Where a servo's lead leaves its plastic case, the opening must be closed against dust, and tugs on the lead must not reach the solder joints.
- Lead: three bonded cores, 4.2 x 1.4 mm overall, lying flat.
- Opening, measured from the case's outer face: 7.4 mm wide there, narrowing evenly to 6.6 mm at 1.5 mm in. It is 2.6 mm high, centred on the lead. One long side is open until a flat cover closes it.
- The case wall is 1.3 mm thick. Behind it, a space 10 mm wide, 5 mm high and 3 mm deep is free.
- Nothing may stand out from the wall, since the case slides through a close-fitting cut-out.
- Silicone grease, up to 40 °C.
- One per servo, 100,000 a year.

The opening is wider outside than inside, so a wedge-shaped neck can't be pushed in, and a flange behind the wall stops it being pulled out. That holds the bush both ways without a flange outside the wall.

The neck is 1.1 mm long and moulded 0.4 mm larger than the opening in width and height: 7.6 mm narrowing to 7.0 mm, and 3.0 mm high. Closing the cover squeezes it, which seals the gap and grips the lead. The grip under a tug is to be tested.

The flange is 8.2 x 4.2 mm and 1 mm thick. The hole has the lead's own size, 4.2 x 1.4 mm, so none of the squeeze is lost in taking up play.

The neck's outer face is set back 0.4 mm from the wall's, because a flush neck, once squeezed, would bulge about 0.2 mm out of the wall, where nothing may stand out. Rubber keeps its volume: round the lead, a flush neck's mean section is 7.4 x 3.0 - 5.5 = 16.7 mm², but the opening has room for only 7.0 x 2.6 - 5.5 = 12.7 mm², so over the wall's 1.3 mm some 5 mm³ would have to go out at the ends, about half of it outward. The set-back leaves 0.9 mm of the neck within the wall to seal and grip; even if all the 3.6 mm³ then displaced went outward, it would fill only about 0.27 mm of the 0.4 mm.

Nitrile rubber bears silicone grease and the heat. It is pressed in a two-part mould, round a flat pin that forms the hole.

The model, in CadQuery:

```python
"""Cable bush."""

import cadquery as cq

SEAM_LOW = 6.4
CORE_D, LEAD_Z = 1.4, 7.7
NOTCH_WIDTH, NOTCH_FLARE, NOTCH_HEIGHT, NECK_LENGTH, BUSH_RIM = 6.6, 0.4, 2 * (LEAD_Z - SEAM_LOW), 1.5, 0.8
BUSH_SQUEEZE = 0.4  # the case squeezes the bush's neck, and so grips the lead
BUSH_SETBACK = 0.4  # from the wall's outer face to the neck's: room for the rubber that the squeeze drives outward

high = NOTCH_HEIGHT + BUSH_SQUEEZE

# The neck flares outward, so that the bush can't be pushed in.
# x = 0 is the wall's outer face; the neck starts behind it
inner = (NOTCH_WIDTH + BUSH_SQUEEZE) / 2
outer = inner + NOTCH_FLARE * (NECK_LENGTH - BUSH_SETBACK) / NECK_LENGTH
neck = (
    cq.Workplane("XY", origin=(0, 0, -high / 2))
    .polyline([(BUSH_SETBACK, -outer), (NECK_LENGTH, -inner), (NECK_LENGTH, inner), (BUSH_SETBACK, outer)])
    .close()
    .extrude(high)
)

rim = (
    cq.Workplane("YZ", origin=(NECK_LENGTH, 0, 0))
    .rect(NOTCH_WIDTH + 2 * BUSH_RIM, NOTCH_HEIGHT + 2 * BUSH_RIM)
    .extrude(1)
    .edges("|X")
    .fillet(0.6)
)

lead = cq.Workplane("YZ").slot2D(3 * CORE_D, CORE_D).extrude(NECK_LENGTH + 1)

result = neck.union(rim).cut(lead)
```
